- Needed: 80 a year, four on each tank-wall trolley.
- The roller runs along the steel shell, on a vertical axis, at about 3 m/min, and keeps the trolley at its distance. It must not score the plate.
- It turns on two sealed ball bearings, 25 × 52 × 18 mm, whose outer faces are 80 mm apart. A spacer, 32 mm across, lies between them on the pin.
- The fork's cheeks are 100 mm apart and end in a 45 mm radius round the axis; the roller must stand clear of them. Behind the axis there is 110 mm of room.
- Load: 7.5 kN in work; 28 kN as a rare shock.
- Rain, sun, shot and dust.

Acetal is softer than the shell, takes up little water and turns well from bar, so no mould is needed. Sun makes plain white acetal chalky and cracks its surface, so the bar must be a black, UV-stabilised grade. The roller is 125 mm across, which puts its face 17.5 mm beyond the fork, and 80 mm wide, flush with the bearings.

Each end has a seat 51.9 mm across and 18 mm deep, a 0.1 mm press for the bearing. Between the seats the bore drops to 46 mm. The two shoulders trap the roller between its bearings even if heat loosens the press, and the 32 mm spacer passes freely.

Under 7.5 kN the peak contact pressure on a flat wall is about 42 MPa, taking 3 GPa for the plastic. The 28 kN shock doubles that to about 81 MPa and may leave a flat, so the roller should be looked at afterwards. Edges have 3 mm chamfers so that they don't chip at weld seams.

The part in OpenSCAD (millimetres):

```openscad
// Roller.

$fn = 180;

ROLLER_D = 125;
ROLLER_W = 80;
BALL_D = 52;
BALL_W = 18;
ROLLER_SEAT_D = BALL_D - 0.1;  // the shoulders shut the roller in between its bearings, hot or cold
ROLLER_BORE = 46;

ROLLER_EDGE = 3;

half = ROLLER_W / 2;
seat = ROLLER_SEAT_D / 2;
r = ROLLER_D / 2;
upper = [
    [r, half - ROLLER_EDGE],
    [r - ROLLER_EDGE, half],
    [seat + 1, half],
    [seat, half - 1],
    [seat, half - BALL_W],
    [ROLLER_BORE / 2, half - BALL_W]
];
lower = [for (i = [len(upper) - 1 : -1 : 0]) [upper[i][0], -upper[i][1]]];

rotate_extrude()
    polygon(concat(upper, lower));
```
